Design the floor plate between the two bridge beams of a walking trainer. 300 a year; it carries the electrics and the lift actuator's foot.

Datum: column axis on the plate's top; x across the beams, y along them. The beams' inner faces are 143 mm apart, and the top lies flush with theirs. Equipment boxes cover it out to y = ±380. Keep everything within 130 mm below the top.

- Actuator: two 8 mm lugs at y = ±18.5, up to 4 kN; a 40 mm wide cross member lies beneath.
- Charger: M3, 62 × 74 about (-27, -322).
- Board posts, clinched, 4.2 holes: x = -63, -3, 57; y = -235, -145.
- Glands M16: (45, -290), (45, -100). Fuse holders M12: (30, -322), (58, -322).
- Clinched M4 studs, 4 mm holes: (±36, 167), (±36, 357), (±50, -251), (33, -180), (45, -354).

Charger, board and battery space need air from below.

One plate has to be floor, mounting panel and weld base. I take 3 mm S235 sheet, laser cut and folded. It welds to the beams along both edges and takes the actuator's lugs on top. The lugs stand over the cross member's side walls, so their 4 kN goes into that member and not into bending the sheet.

The plate is 143 mm wide to fill the gap and 770 mm long, which passes the boxes by 5 mm at each end. Both ends fold down 60 mm: the lips stiffen the short free edges and leave no flat cut edge pointing outward.

Glands, fuse holders and charger screws get clearance holes from the laser. The seats of clinched posts and studs are drilled, because clinching needs a true hole. Three rows of nine 6 mm holes let air in beside the charger, beside the board and into the battery space. Small holes keep fingers out.

The model, in CadQuery:

```python
"""Deck."""

import cadquery as cq

ARCH = 45
ARCH_X = 94
DECK_HALF, DECK_LIP = 385, 60
DECK_T = 3
DECK_W = 2 * ARCH_X - ARCH
VENTS, VENT_D = [(12 * k, y) for y in (-267, -122, 120) for k in range(-4, 5)], 6  # they air charger, board and batteries from below, and let the beeper be heard
GUARD_Y = -261.5
GUARD_STUDS = [(x, GUARD_Y + 10.5) for x in (-50, 50)]
FUSES, FUSE_D = [(30, -322), (58, -322)], 12  # they are changed from under the deck
GLANDS, GLAND_D = [(45, -290), (45, -100)], 16
CLIP_Y = -180
CLIP_ARM = 12
EARTH_AT = (45, -354)
CHARGER_AT = (-27, -322)
CHARGER_HOLES = (62, 74)
BOARD_AT = (-3, -190)
BOARD_HOLES = [(x, y) for x in (-60, 0, 60) for y in (-45, 45)]
BOARD_POSTS = [(BOARD_AT[0] + x, BOARD_AT[1] + y) for x, y in BOARD_HOLES]
BATTERY = (65, 151, 94)
BATTERY_Y = 262
STRAP_T = 1.5
STRAP_SCREW = 11
CUSHION_GAP = 7


def grid(size, centre=(0, 0)):
    return [(centre[0] + sx * size[0] / 2, centre[1] + sy * size[1] / 2) for sx in (-1, 1) for sy in (-1, 1)]


STRAP_IN = BATTERY[1] + 2 * CUSHION_GAP
STRAP_SPAN = STRAP_IN + 2 * (STRAP_T + STRAP_SCREW)
STRAP_SCREWS = grid((BATTERY[0] + CUSHION_GAP, STRAP_SPAN), (0, BATTERY_Y))
CLIP_STUD = (GLANDS[0][0] - CLIP_ARM, CLIP_Y)
DECK_HOLES = [(GLAND_D + 0.2, GLANDS), (FUSE_D + 0.2, FUSES), (3.4, grid(CHARGER_HOLES, CHARGER_AT)), (VENT_D, VENTS)]
DECK_DRILLED = [(4.2, BOARD_POSTS), (4, [*STRAP_SCREWS, *GUARD_STUDS, CLIP_STUD, EARTH_AT])]  # for clinch standoffs and studs

inside = (
    cq.Workplane("XY", origin=(0, 0, -DECK_T))
    .rect(DECK_W, 2 * (DECK_HALF - DECK_T))
    .extrude(-(DECK_LIP - DECK_T))
    .edges("|X and >Z")
    .fillet(DECK_T)
)
deck = (
    cq.Workplane("XY")
    .rect(DECK_W, 2 * DECK_HALF)
    .extrude(-DECK_LIP)
    .edges("|X and >Z")
    .fillet(2 * DECK_T)
    .cut(inside)
)

for d, places in DECK_HOLES + DECK_DRILLED:
    holes = cq.Workplane("XY").pushPoints(places).circle(d / 2).extrude(-DECK_T)
    deck = deck.cut(holes)

result = deck
```
